- Carries a measuring probe through the rear wall of a cell culture incubator and keeps the gas in.
- Datum: the wall's inside face. The wall is 1 mm of 304 steel with a 2 mm strap of 304 behind it, both with a 20 mm hole.
- The probe enters from behind. It has a 12 mm nose with a 12 x 1.5 mm O-ring, a 14 mm shoulder behind the ring, an M18 x 1.5 thread 9 mm long, and a 22 mm collar. The shoulder starts 22.5 mm ahead of the collar's face.
- The ring must seal within the wall's 3 mm, so that no gap leads moist gas back into the cold.
- The insulation behind the strap has a 25 mm hole, 50 mm deep.
- Inside: 37 °C, 95 % humidity, 5 % CO2, at most 4 mbar above the room; 180 °C for 2 h with the probe in place; wiping with ethanol.
- 3,000 a year.

The probe's seal has to lie in the wall itself, and that sets the length. With the shoulder 2.5 mm behind the inside face, the collar needs its seat at 25 mm. The port is 26 mm long, because its 19.9 mm spigot stands 1 mm proud inside for a gas-tight weld all round. The 24 mm body rests on the strap and fixes the depth. At 20 mm the spigot would have no play in the 20 mm holes of wall and strap; at 19.9 mm it has 0.1 mm and goes in, and the weld closes the gap.

I turn it from 316 bar, since every feature is round and on one axis. 316 welds to the 304 wall and bears the moisture and the heat. It is passivated.

The ring is 15 mm across and must pass the thread unharmed, so the tap hole is 16.5 mm. A 20° lead-in with a rounded edge then narrows to the 14.5 mm seat. There the gap is (14.5 - 12) / 2 = 1.25 mm, which squeezes the 1.5 mm ring by 17 %. A lip 1.5 mm thick with a 12.5 mm bore keeps the ring from sliding into the chamber.

CAD program (CadQuery, mm):

```python
"""Sensor port. For a 12 mm probe with an M18 x 1.5 collar; an O-ring 12 x 1.5 passes a lead-in to ISO 3601-2 and seals in the plane of the warm wall.
z = 0 is the spigot's end in the chamber, 1 mm ahead of the wall's inside face; z points to the rear."""

import math
import cadquery as cq

PORT_D = 19.9  # 0.1 play in the 20 mm holes of wall and strap
PORT_HEAD = (24, 22)
PORT_L = 26
PORT_BORE = 12.5
PORT_TAP = 12
PORT_SEAT = 14.5
PORT_LIP = 1.5
PORT_THREAD, PORT_CORE, PORT_LEAD, PORT_ROUND = (18, 1.5), (16.5, 15), 20, 2  # the tap hole clears the O-ring; the lead-in's angle and radius
PORT_CONE = (PORT_CORE[0] - PORT_SEAT) / 2 / math.tan(math.radians(PORT_LEAD))

lead_in = cq.Solid.makeCone(
    PORT_SEAT / 2,
    PORT_CORE[0] / 2,
    PORT_CONE,
    pnt=cq.Vector(0, 0, PORT_L - PORT_CORE[1] - PORT_CONE),
)

result = (
    cq.Workplane("XY")
    .circle(PORT_D / 2)
    .extrude(PORT_L)
    .faces(">Z").workplane()
    .circle(PORT_HEAD[0] / 2)
    .extrude(-PORT_HEAD[1])
    .faces(">Z").workplane()
    .hole(PORT_BORE)
    .faces(">Z").workplane()
    .hole(PORT_SEAT, PORT_L - PORT_LIP)
    .faces(">Z").workplane()
    .hole(PORT_CORE[0], PORT_CORE[1])
    .faces(">Z").workplane()
    .hole(PORT_THREAD[0], PORT_TAP)
    .cut(cq.Workplane(obj=lead_in))
    .faces("%CONE").edges("<Z")
    .fillet(PORT_ROUND)
)
```
